Users change this motor's brushes themselves, with an ordinary screwdriver. We need the cap that closes each brush holder: 1,000 a year.

Put z = 0 on the outer face of the brush's contact plate, positive outward. The plate is 14.4 mm across and live at 60 V; the cap must press it firmly down on the metal below and keep fingers off it. A spring pushes back with 3 N.

The holder's mouth is at z = 6.1. It has an M16 × 1 internal thread, full from z = 2.2 outward and tapering off below that. The cap must reach the plate before its thread runs out of full thread. It may stand up to 3 mm out of the mouth. The motor gets hot, and the holder is glass-filled plastic.

The cap touches a live plate on one side and fingers on the other, so it has to be an insulator that bears heat and a screwdriver. I turn and thread it from phenolic rod; at this number no mould is needed.

It is 6.4 mm high and stands 0.3 mm out of the holder. The nose is 14 mm across, small enough to pass the thread, and presses on nearly the whole plate. A cone then leads up to the M16 × 1 thread, which starts at z = 2.8. The holder's full thread goes down to 2.2, so the cap clamps the plate with 0.6 mm to spare. About three turns are engaged.

The top has a shallow dish, 12 mm across and 0.4 deep. In it lies a screwdriver slot 11 mm long and 1.5 wide. It doesn't reach the thread, and 4.6 mm of material remains beneath it.

The part in CadQuery (millimetres):

```python
"""Brush cap."""

import cadquery as cq

LEAD_IN = 0.5  # chamfer of the cap's outer rim
BRUSH_MOUTH = 41.2
BRUSH_CAP = 16
BRUSH_TOP = 41.5
BRUSH_DISH = 12
BRUSH_SLOT = 1.5
PLATE_DEPTH = 6.1
CAP_PITCH = 1
CAP_NOSE = 2.8
DISH_DEPTH, SLOT_DEPTH = 0.4, 1.8

plate = BRUSH_MOUTH - PLATE_DEPTH
high = BRUSH_TOP - plate


def cap_outline():
    """Threaded but for its nose, which bears on the brush's contact plate."""
    nose_r, cap_r = BRUSH_CAP / 2 - CAP_PITCH, BRUSH_CAP / 2
    return [(0, 0), (nose_r, 0), (nose_r, CAP_NOSE - CAP_PITCH), (cap_r, CAP_NOSE), (cap_r, high), (0, high)]


cap = (
    cq.Workplane("XZ")
    .polyline(cap_outline())
    .close()
    .revolve(360, (0, 0), (0, 1))
    .faces(">Z")
    .edges()
    .chamfer(LEAD_IN)
    .faces(">Z")
    .workplane()
    .circle(BRUSH_DISH / 2)
    .cutBlind(-DISH_DEPTH)
)
slot = (
    cq.Workplane("XY", origin=(0, 0, high))
    .slot2D(BRUSH_DISH - 1, BRUSH_SLOT, 90)
    .extrude(-SLOT_DEPTH)
)

result = cap.cut(slot)
```
